A steel box beam is closed at each end by a sheet cap. Each cap needs something to screw to at its top and bottom.

- The beam is 200 wide and 100 high, with 6 mm walls and outside corners of R12. Its ends are cut 12° off square, so that the top overhangs.
- The cap is 1.5 mm sheet and must lie flush with the beam's top and bottom faces.
- Its M5 screws sit 18 mm out from the beam's end, 75 mm each side of the middle.
- The joint carries the cap alone, and knocks from passing people.
- The caps come off for service; what holds their screws stays on the beam.
- Two per cap, four per product, 800 a year.

I extend the beam's top and bottom walls with a short tongue that the cap slides over. It is S235 flat bar, 5 mm thick, welded to the beam's end. Set 1.8 mm below the beam's face, it lets the sheet lie flush and still butts on the 6 mm wall with 4.2 of its 5 mm. At 1.5 mm, the sheet's own thickness, the cap would have no room to slide: its opening is 97 mm high, and so would the pair of tongues be, before any paint. The 1.8 mm gives it 0.3 mm a side. The screws can draw the sheet in by as much, which I still count as flush. The weld runs along the tongue's inner side only, as a bead in the outer step would hold the sheet off.

The butting end is sawn at 12° to match the beam. Because top and bottom slope the same way, one piece serves all four places.

A width of 170 mm stays within the 176 mm of flat wall between the corner radii. The 32 mm length leaves 14 mm behind the screw centres. Two M5 threads go right through, which gives about six turns in 5 mm. They are tapped after welding, so that weld shrinkage can't shift them.

The part in build123d (millimetres):

```python
"""Cap tongue."""

from math import acos, radians, sin, tan
from build123d import *

Z = Vector(0, 0, 1)
CUT = Mode.SUBTRACT
MITRE = 12
SLOPE = tan(radians(MITRE))
TONGUE_L, TONGUE_W, TONGUE_T = 32, 170, 5  # welded on 1.8 below the beam's face, so that the cap has 0.3 a side to slide


def both(half):
    return (-half, half)


def grid(xs, ys, zs):
    xs, ys, zs = ([v] if isinstance(v, (int, float)) else v for v in (xs, ys, zs))
    return [(x, y, z) for x in xs for y in ys for z in zs]


def moved(points, by):
    return [tuple(Vector(p) + by) for p in points]


def frame(at, z_dir, x_dir=None):
    return Location(Plane(origin=at, x_dir=x_dir, z_dir=z_dir))


TONGUE_HOLES = grid(18, both(75), 0)


def rods(points, way, d, length, mode=Mode.ADD):
    with Locations(*[frame(p, way) for p in points]):
        Cylinder(d / 2, length, align=(Align.CENTER, Align.CENTER, Align.MIN), mode=mode)


def drill(points, way, d, depth, blind=False):
    """Holes that run along way; a blind one ends in the drill's point."""
    rods(points, way, d, depth, CUT)
    if blind:
        with Locations(*[frame(p, way) for p in moved(points, way * depth)]):
            Cone(d / 2, 0, d / 2 / tan(radians(59)), align=(Align.CENTER, Align.CENTER, Align.MIN), mode=CUT)


def outline(corners, plane=Plane.XY):
    """A face from corners (x, y) or (x, y, radius)."""
    points, ends = [Vector(*c[:2]) for c in corners], []
    for k, (p, corner) in enumerate(zip(points, corners)):
        a, b = (points[k - 1] - p).normalized(), (points[(k + 1) % len(points)] - p).normalized()
        if len(corner) == 2:
            ends.append((p,))
            continue
        half, r = acos(a.dot(b)) / 2, corner[2]
        ends.append((p + a * (r / tan(half)), p + (a + b).normalized() * (r / sin(half) - r), p + b * (r / tan(half))))
    edges = []
    for before, here in zip(ends[-1:] + ends, ends):
        if (here[0] - before[-1]).length > 1e-6:
            edges.append(Edge.make_line(before[-1], here[0]))
        if len(here) == 3:
            edges.append(Edge.make_three_point_arc(*here))
    return plane * Face(Wire(edges))


half = TONGUE_T / 2
with BuildPart() as p:
    extrude(outline([(-half * SLOPE, -half), (TONGUE_L, -half), (TONGUE_L, half), (half * SLOPE, half)], Plane.XZ), TONGUE_W / 2, both=True)
    drill(moved(TONGUE_HOLES, Z * half), -Z, 5, TONGUE_T)

result = p.part
```
